Each cable connector on a servo motor stands on a flat of the housing, over the hole where its leads come out. Coolant splash must not creep in under it (IP54), with the case at up to 100 °C.

The connector's base is 25.5 mm square with corners of 2.7 radius. Four M3 screws hold it, on a 20 mm square about the centre. The tapped holes of the two nearer the motor's middle go right through the housing's wall, so each screw has a sealing ring under its head, and thread locker on its thread. In the centre an insulating sleeve of 14 mm outside diameter stands 3 mm out of the housing and enters the base. Both faces are flat, the housing's as extruded and the base's as cast. The connector should not rise by more than 1 mm. There are two on each motor, so 2,400 a year.

Two flat faces and four screws call for a flat gasket, die-cut from sheet. The tool is a bent steel rule, which suits 2,400 a year.

FKM rubber stands both coolant and 100 °C. At 0.5 thick it takes up the unevenness of the two faces, and the connector rises by less than 0.5. Squeezed by about 0.1, it stays firm enough for the screws to keep their tension.

The outline is the base's own, 25.5 square with 2.7 corners, so nothing sticks out to be picked at. The middle hole is 14.2: the sleeve passes through it and centres the gasket while the connector is lowered on. Screw holes are 3.4. They leave 1.05 of rubber to the edge and 5.3 to the middle hole. At the two screws whose holes go through the wall, the 1.05 is the width that keeps water out of the motor, for what passes it can follow the thread inward. That is narrow, but it lies beside the screw, where the gasket is pressed hardest, and the thread locker stands behind it. Elsewhere at least 5.3 keeps water from the leads.

The part in CadQuery (millimetres):

```python
"""Connector gasket."""

import cadquery as cq

SMALL_CLEAR_D = 3.4
PLUG_HOLE_D = 14  # through the housing
GUARD_PLAY = 0.2
BASE_W = 25.5
BASE_CORNER_R = 2.7
BASE_PITCH = 20
GASKET_T = 0.5

result = (
    cq.Workplane("XY")
    .box(BASE_W, BASE_W, GASKET_T, centered=(True, True, False))
    .edges("|Z")
    .fillet(BASE_CORNER_R)
    .faces(">Z")
    .workplane(origin=(0, 0, GASKET_T))
    .hole(PLUG_HOLE_D + GUARD_PLAY)
    .faces(">Z")
    .workplane(origin=(0, 0, GASKET_T))
    .rarray(BASE_PITCH, BASE_PITCH, 2, 2)
    .hole(SMALL_CLEAR_D)
)
```
